This is the spinning frame of a two-bucket microplate centrifuge rotor, 2,000 a year, turning at 4,000 rpm for 40,000 runs inside a 400 mm bowl, and meeting water, ethanol and the autoclave at 121 °C. From the spin axis and the frame's mid-plane, four pivot pins lie along x with shoulders facing x = ±89.5 mm at y = ±88 mm; each is of steel, with a 1 mm root radius at the shoulder and a shank of 14.10 mm for 12 mm, easing to 14.04 mm at 18.5 mm, then a flared end 2.5 mm long and 14.8 mm across, and is pulled outward along y by 18.7 kN acting 2.5 mm inboard of its shoulder. The buckets sweep all the room between the shoulders from y = ±31 mm outward; at the centre a hub slot 35.2 mm wide and 21.95 mm deep grips the frame under a flat flange, with M4 screws at x = ±24.5 mm, a 30.04 mm driver pressed 9 mm in from below, and a 15.95 mm spigot entering 2 mm from above.

The pulls of opposite buckets cancel if a straight beam joins their pins on each side, so the frame is an H: two side beams and a 35 x 22 mm crossbar that fills the hub's slot and stands 0.05 mm proud, so the flange clamps it.

I mill it from 7075-T73 plate and anodise it. The outer edges are arcs, widest at the crossbar. Just inboard of a pin bore, at y = 81 mm, the section is 23.9 x 30 mm: 26 MPa of tension plus 95 MPa of bending from the pull's 14.4 mm offset, 121 MPa in all. Where the tip has come down to the 22 mm beam, at y = 68 mm, it is 141 MPa, and a 6 mm radius eases the step. The window corners have 13 mm radii, which end at y = 30.5 mm, just short of the buckets.

The tips are 30 mm thick, leaving 8 mm above and below each 14.04 mm bore. The same sum gives about 255 MPa at the bore's mouth, the worst place. Tips of 24 mm would bring that to about 410 MPa, and T73 yields at about 390 MPa. A 1 mm chamfer at the bore's mouth clears the pin's root radius, and a 15.5 mm counterbore takes the flare. The pin fit, 0.06 mm at the 14.10 mm seat, leaves about 220 MPa of standing tension round the bores. Part of it pulls across the plate's thickness, where 7075-T6 resists stress corrosion only to about 50 MPa and could crack in wet use; T73 resists to about 300 MPa. Bores of 14 mm would leave about 370 MPa, too much for either. Stress corrosion, and fatigue over the 40,000 runs with so light a fit, must still be checked by test.

CAD program (CadQuery, mm):

```python
"""Yoke, milled from 7075-T73 plate."""

from math import sqrt
import cadquery as cq

EDGE = 0.4
M4_CLEAR = 4.5
SCREW_R = 24.5
YOKE_X, TIP_X, TIP_Y, ARM_X = 125.5, 106, 102, 89.5
BAR_W, WINDOW_R = 35, 13
YOKE_T, TIP_T, STEP_Y, STEP_R = 22, 30, 74, 6
BLEND_Y = STEP_Y - sqrt(STEP_R**2 - (STEP_R - (TIP_T - YOKE_T) / 2) ** 2)
PIVOT_Y = 88
PIN_SINK_D, PIN_SINK_X = 15.5, 108
PIN_D = 14.04  # 0.06 under the pin's seat; a tighter fit invites stress corrosion
CENTRE_D, DRIVER_D, DRIVER_SEAT = 16, 30, 9
PIN_MOUTH = 1


def rims(part, *places):
    """The round edges about the Z axis at each (diameter, height)."""
    return part.edges("%CIRCLE").filter(
        lambda e: any(
            abs(2 * e.radius() - d) < 0.01 and (e.Center() - cq.Vector(0, 0, z)).Length < 0.01
            for d, z in places
        )
    )


def plate(thickness):
    """The H-shaped plan at a thickness, with its edges broken."""
    window = cq.Workplane("XY").box(2 * ARM_X, 2 * TIP_Y, thickness).edges("|Z").fillet(WINDOW_R)
    window_y = BAR_W / 2 + TIP_Y
    return (
        cq.Workplane("XY", origin=(0, 0, -thickness / 2))
        .moveTo(TIP_X, -TIP_Y)
        .threePointArc((YOKE_X, 0), (TIP_X, TIP_Y))
        .lineTo(-TIP_X, TIP_Y)
        .threePointArc((-YOKE_X, 0), (-TIP_X, -TIP_Y))
        .close()
        .extrude(thickness)
        .cut(window.translate((0, window_y, 0)))
        .cut(window.translate((0, -window_y, 0)))
        .faces("|Z")
        .edges()
        .chamfer(EDGE)
    )


step = (
    cq.Workplane("XY")
    .box(3 * YOKE_X, 2 * (BLEND_Y + STEP_R), YOKE_T)
    .edges("|X")
    .fillet(STEP_R)
)
tips = (
    plate(TIP_T)
    .cut(cq.Workplane("XY").box(3 * YOKE_X, 2 * BLEND_Y, TIP_T))
    .cut(step.translate((0, 0, YOKE_T)))
    .cut(step.translate((0, 0, -YOKE_T)))
)
yoke = plate(YOKE_T).union(tips)

pin = (
    cq.Workplane("XY")
    .polyline([
        (ARM_X, 0),
        (ARM_X, PIN_D / 2 + PIN_MOUTH),
        (ARM_X + PIN_MOUTH, PIN_D / 2),
        (PIN_SINK_X, PIN_D / 2),
        (PIN_SINK_X, PIN_SINK_D / 2),
        (YOKE_X, PIN_SINK_D / 2),
        (YOKE_X, 0),
    ])
    .close()
    .revolve(360, (0, 0, 0), (1, 0, 0))
)
for y in (PIVOT_Y, -PIVOT_Y):
    yoke = yoke.cut(pin.translate((0, y, 0))).cut(pin.mirror("YZ").translate((0, y, 0)))

underside = cq.Workplane(cq.Plane((0, 0, -YOKE_T / 2), (1, 0, 0), (0, 0, -1)))
yoke = (
    yoke.copyWorkplane(underside)
    .pushPoints([(0, 0)])
    .cboreHole(CENTRE_D, DRIVER_D, DRIVER_SEAT)
)
yoke = rims(yoke, (DRIVER_D, -YOKE_T / 2), (CENTRE_D, YOKE_T / 2)).chamfer(EDGE)

screws = (
    cq.Workplane("XY", origin=(0, 0, -YOKE_T))
    .pushPoints([(SCREW_R, 0), (-SCREW_R, 0)])
    .circle(M4_CLEAR / 2)
    .extrude(2 * YOKE_T)
)
result = yoke.cut(screws)
```
